This panel closes the control side of a 3.6 m guided vehicle, one per vehicle and 20 a year. Positions are along the side from mid-length, then heights above the floor. It lies on a flat frame with M8 threads at ±600 and ±1,432, heights 86 and 801. The deck's edge band starts at 810; above 432, end panels begin at ±1,595. Below that the panel may reach ±1,630, where the outrigger arms lie when swung fully open, and it stays 60 off the floor. It leaves open:

- a drawer, -1,088 to -62, 355 to 682
- a screen recess, -1,452 to -1,167, 440 to 672
- doors, 120 to 528, 380 to 682, and 745 to 1,457, 226 to 641
- lifting points, 148 wide at ±1,184, from 695 up

Stop buttons with 22 mm barrels sit at ±1,485, height 652. Safety edges at height 736 take M5 screws at ±1,335 and ±1,495 and a cable at ±1,465. It must come off for service.

Almost everything here is an opening in a fixed place, so one laser-cut sheet puts them all right in a single setting. I use 3 mm S235: just 23 mm of metal remains between a lifting opening and the screen opening below it, and thinner sheet would bend there in handling.

The sheet is 3,188 mm long at the top, 1 mm short of each end panel. Below 430 mm it grows to 3,256 mm, and a return folded inward at each end stiffens the free corner.

Eight 10 mm holes take the M8 screws. The 2 mm of room lets a long panel fit a welded frame, whose threads can be drilled through these same holes. The upper holes leave only 3 mm of metal to the top edge, which is acceptable because the screws locate the panel and carry little load.

The part in build123d (millimetres):

```python
"""Control skin. x runs along the side from mid-length, y up from a line 833 above the floor, z outward from the frame."""

import math
from build123d import *

DECK_Z = 845
DECK_T = 12
BAND_H = 35
UNDER, BAND_Z = DECK_Z - DECK_T, DECK_Z - BAND_H
SKIRT_Z = 432
SKIRT_Y = 1595
TAB, TAB_HOLE = (40, 44), 12
SKIN_T, SKIN_Y, SKIN_LOW, SKIN_TOP, SKIN_RETURN = 3, 1628, 68, BAND_Z - 1, 32
SKIN_SCREW_YS, SKIN_SCREW_ZS = (-1432, -600, 600, 1432), (86, UNDER - TAB[1] + TAB_HOLE)
SKIN_HOLE = 10
POCKET_Y = 1184
POCKET_W = 148
POCKET_LOW = 695
WINDOW, WINDOW_R = (-1088, -62, 355, 682), 20
NICHE = (-1452, -1167, 440, 672)
DOORS = {"Small": ((120, 528, 380, 682), 1, 527), "Large": ((745, 1457, 226, 641), -1, 440)}  # opening, hinge side, height of the lock
STOP_BUTTON_AT, PANEL_HOLE = (1485, 652), 22.5
EDGE_Z = 736
EDGE_Y = 1415
EDGE_SCREWS = 80
EDGE_LEAD = 50
HUNG = Plane(origin=(0, -UNDER, 0))  # takes heights over the floor; the part's origin is 833 up, 24 above the sheet's top edge
CUT = Mode.SUBTRACT
SIGNS = (-1, 1)


def outline(points):
    """The face inside a row of corners, looking up."""
    face = Face(Wire.make_polygon(points))
    return face if face.normal_at().Z > 0 else -face


def oblong(x0, x1, y0, y1):
    return outline([(x0, y0), (x1, y0), (x1, y1), (x0, y1)])


def folded(points, thickness, radius):
    """The section of a strip whose inner face follows the points, turning left at each bend."""
    points = [Vector(p) for p in points]
    ways = [(b - a).normalized() for a, b in zip(points, points[1:])]
    edges, ends = [], []
    for out in (0, thickness):
        shift = [Vector(w.Y, -w.X) for w in ways]
        at = points[0] + shift[0] * out
        ends.append(at)
        for corner, a, b, na, nb in zip(points[1:], ways, ways[1:], shift, shift[1:]):
            centre = corner - a * radius * math.tan(math.radians(a.get_angle(b) / 2)) - na * radius
            arc = [centre + n * (radius + out) for n in (na, (na + nb).normalized(), nb)]
            edges += [Edge.make_line(at, arc[0]), Edge.make_three_point_arc(*arc)]
            at = arc[2]
        ends.append(points[-1] + shift[-1] * out)
        edges.append(Edge.make_line(at, ends[-1]))
    face = Face(Wire(edges + [Edge.make_line(ends[0], ends[2]), Edge.make_line(ends[1], ends[3])]))
    return face if face.normal_at().Z > 0 else -face


controls = True

ends = SKIN_Y - SKIN_T
with BuildPart() as skin:
    returns = folded([(ends, -SKIN_RETURN), (ends, 0), (-ends, 0), (-ends, -SKIN_RETURN)], SKIN_T, SKIN_T)
    extrude(Plane.XZ.offset(UNDER - SKIRT_Z + 2) * returns, amount=SKIRT_Z - 2 - SKIN_LOW)
    with BuildSketch(HUNG):
        add(oblong(1 - SKIRT_Y, SKIRT_Y - 1, SKIN_LOW, SKIN_TOP))
    extrude(amount=SKIN_T)
    with BuildSketch(HUNG):
        for s in SIGNS:
            add(oblong(s * POCKET_Y - POCKET_W / 2, s * POCKET_Y + POCKET_W / 2, POCKET_LOW, UNDER))
            with Locations((s * STOP_BUTTON_AT[0], STOP_BUTTON_AT[1])):
                Circle(PANEL_HOLE / 2)
            with Locations([(s * EDGE_Y + k * EDGE_SCREWS, EDGE_Z) for k in SIGNS]):
                Circle(2.75)
            with Locations((s * (EDGE_Y + EDGE_LEAD), EDGE_Z)):
                Circle(6)
        with Locations([(y, z) for y in SKIN_SCREW_YS for z in SKIN_SCREW_ZS]):
            Circle(SKIN_HOLE / 2)
        if controls:
            with Locations(((WINDOW[0] + WINDOW[1]) / 2, (WINDOW[2] + WINDOW[3]) / 2)):
                RectangleRounded(WINDOW[1] - WINDOW[0], WINDOW[3] - WINDOW[2], WINDOW_R)
            for opening in (NICHE, *(door[0] for door in DOORS.values())):
                add(oblong(*opening))
    extrude(amount=SKIN_T, mode=CUT)

result = skin.part
```
